- Seals the terminal box on a motor's rear bracket, and holds the power leads where they pass between the two.
- Datum: the bracket's platform; its seat for this part is 0.8 mm deep.
- Seat outline: seven-sided, about 23 × 55 mm, with rounded corners.
- Lead window: inside the seat, about 16 × 27 mm, running down into the bracket. Its edges are cast metal.
- Terminal box: a flat sole that bears on the platform. It presses on a margin about 3 mm wide, which widens to about 10 mm at one corner; the rest is open above.
- Leads: four of AWG18 with PTFE insulation, drawn through together. They must not rub on the window's edge.
- IP67 against coolant and oil splash.
- 20,000 a year.

Oil and coolant point to nitrile, and moulding it lets one piece do both jobs. A separate grommet would be one more thing to fit in a narrow window.

The sheet is 1 mm thick in a seat 0.8 mm deep. The box meets metal before it can crush the rubber, and the squeeze is 20 % by design. The seat is slightly larger than the sheet, so the rubber has somewhere to go.

Below the sheet a plug 4.5 mm deep fills the window, tapered so that it goes in and leaves the mould. One 4.1 mm hole grips the four leads as a bundle and keeps them off the metal. Its edges are rounded by 0.8 mm, so the leads can bend there without being cut into.

The model, in FreeCAD:

```python
"""Box gasket. Gasket and grommet in one: the box clamps its rim, and its plug fills the lead window and grips the four leads.

Z = 0 is the sheet's underside, on the seat's floor, 0.8 below the platform. X = 0 is the bracket's joint face with the motor's frame, and Y = 0 lies over the shaft's axis.
The X values in the constants count from the motor's flange face, REAR_X further forward.
"""

import math

import FreeCAD as App
import Part
from FreeCAD import Vector

CORE_DRAFT = 3
REAR_X = 82
WINDOW_Y = -18.5  # near edge of the lead window
BOX_GASKET = [(83.5, -35.2), (90.3, -42), (99.2, -42), (106, -35.2), (106, 6), (100.3, 14), (83.5, 2.3)]
BOX_GASKET_W = 3.1
BOX_GASKET_R = 5
BOX_GASKET_T = 1
GROMMET_AT, GROMMET_BORE, GROMMET_H = (97, -7), 4.1, 4.5  # the gasket's plug in the lead window


def corner_directions(points, i):
    """Unit directions of the edges into and out of corner i."""
    before = points[i] - points[i - 1]
    after = points[(i + 1) % len(points)] - points[i]
    return before.normalize(), after.normalize()


def inset_corner(points, i, distance):
    """Corner i of a counterclockwise polygon, with both its edges moved inward."""
    before, after = corner_directions(points, i)
    normals = Vector(-before.y - after.y, before.x + after.x, 0)
    return points[i] + normals * (distance / (1 + before.dot(after)))


def inset_polygon(points, distance):
    return [inset_corner(points, i, distance) for i in range(len(points))]


def rounded_wire(points, radii):
    """Closed wire through a counterclockwise polygon with rounded corners."""
    arcs = []
    for i, (point, radius) in enumerate(zip(points, radii)):
        before, after = corner_directions(points, i)
        length = radius * math.tan(before.getAngle(after) / 2)
        centre = inset_corner(points, i, radius)
        middle = centre + (point - centre).normalize() * radius
        arcs.append((point - before * length, middle, point + after * length))
    edges = []
    for i, (start, middle, end) in enumerate(arcs):
        edges.append(Part.Arc(start, middle, end).toShape())
        edges.append(Part.LineSegment(end, arcs[(i + 1) % len(arcs)][0]).toShape())
    return Part.Wire(edges)


def gasket_outline():
    points = [Vector(x, y, 0) for x, y in BOX_GASKET]
    return rounded_wire(points, [BOX_GASKET_R] * len(points))


def window_outline(inset=0, z=0):
    rim = BOX_GASKET_W + 0.3
    points = inset_polygon([Vector(x, y, 0) for x, y in BOX_GASKET], rim)
    far = [p for p in points if p.y > WINDOW_Y]
    near = [Vector(far[-1].x, WINDOW_Y, 0), Vector(far[0].x, WINDOW_Y, 0)]
    radii = [3 - inset] * len(near) + [BOX_GASKET_R - rim - inset] * len(far)
    wire = rounded_wire(inset_polygon(near + far, inset), radii)
    wire.translate(Vector(0, 0, z))
    return wire


sheet = Part.Face(gasket_outline()).extrude(Vector(0, 0, BOX_GASKET_T))
taper = GROMMET_H * math.tan(math.radians(CORE_DRAFT + 1))
plug = Part.makeLoft([window_outline(taper, -GROMMET_H), window_outline()], True, True)
gasket = sheet.fuse(plug).removeSplitter()

bore = Part.makeCylinder(GROMMET_BORE / 2, GROMMET_H + BOX_GASKET_T + 2, Vector(*GROMMET_AT, -GROMMET_H - 1))
gasket = gasket.cut(bore)
bore_edges = [
    e for e in gasket.Edges
    if isinstance(e.Curve, Part.Circle) and abs(e.Curve.Radius - GROMMET_BORE / 2) < 1e-4
]
gasket = gasket.makeFillet(0.8, bore_edges)

result = gasket.translated(Vector(-REAR_X, 0, 0))
Part.show(result)
```
